A small robot gripper has two fingers that close in parallel. Each ends in a narrow blade. This piece gives the blade a broader gripping face.

- Blade: aluminium, 22 mm wide and 6 mm thick. Two countersunk holes for M3 screws lie on its centre line, 9 and 21 mm from its end, with the heads on the outer side.
- The gripping face must be at least 28 mm wide and 34 mm long, and reach at least 8 mm beyond the blade's end.
- A silicone pad 1.5 mm thick is bonded over the whole face. No screw may touch it.
- Fully open, the blades' inner faces are 98 mm apart, and parts 75 mm wide must fit between the pads.
- Load: up to 110 N square to the face, at worst at its outer edge.
- 200 a year.

With 98 mm between the blades, 75 mm for the part and two pads, each tip may be up to 10 mm thick. It needs far less. I take 5 mm, which leaves 85 mm open.

That thickness follows from the screws. An M3 × 10 in the 6 mm blade, its head sunk 0.3 mm, reaches 4.3 mm into the tip. Most of the thread is used, and the screw's end nominally stays 0.7 mm short of the pad. In a 4.5 mm tip it would be 0.2 mm, which is too little: a 10 mm screw may be 0.29 mm over length, and would then stand 0.09 mm into the pad. At 5 mm the longest screw ends 0.41 mm short of the pad.

The face is 32 × 38 mm with corners of 3 mm, and stands 10 mm beyond the blade. With 110 N at its very edge, the root there sees 110 × 10 / 133 = 8.3 MPa, so 6061-T6 is ample. The outline is laser cut from plate, and the two threads are drilled and tapped in a jig. One lies at the tip's centre and one 12 mm behind it. Tumbling takes off the burrs before anodising.

The part in CadQuery (millimetres):

```python
"""Finger tip. The middle of its gripping face is the origin; the blade lies on the opposite face, and ends at y = 9.

TIP_END and TIP_SCREWS are measured from the gripper's mounting face, from which the blade's end is 152 away.
"""

import cadquery as cq

TIP = (32, 38, 5)  # so thick that the longest M3 x 10 ends short of the pad
TIP_END = 162
TIP_SCREWS = (131, 143)
TIP_MIDDLE = TIP_END - TIP[1] / 2


def make_finger_tip():
    return (
        cq.Workplane("XY")
        .box(*TIP, centered=(True, True, False))
        .edges("|Z")
        .fillet(3)
        .faces(">Z")
        .workplane(origin=(0, 0, TIP[2]))
        .pushPoints([(0, along - TIP_MIDDLE) for along in TIP_SCREWS])
        .hole(3)
    )


result = make_finger_tip()
```
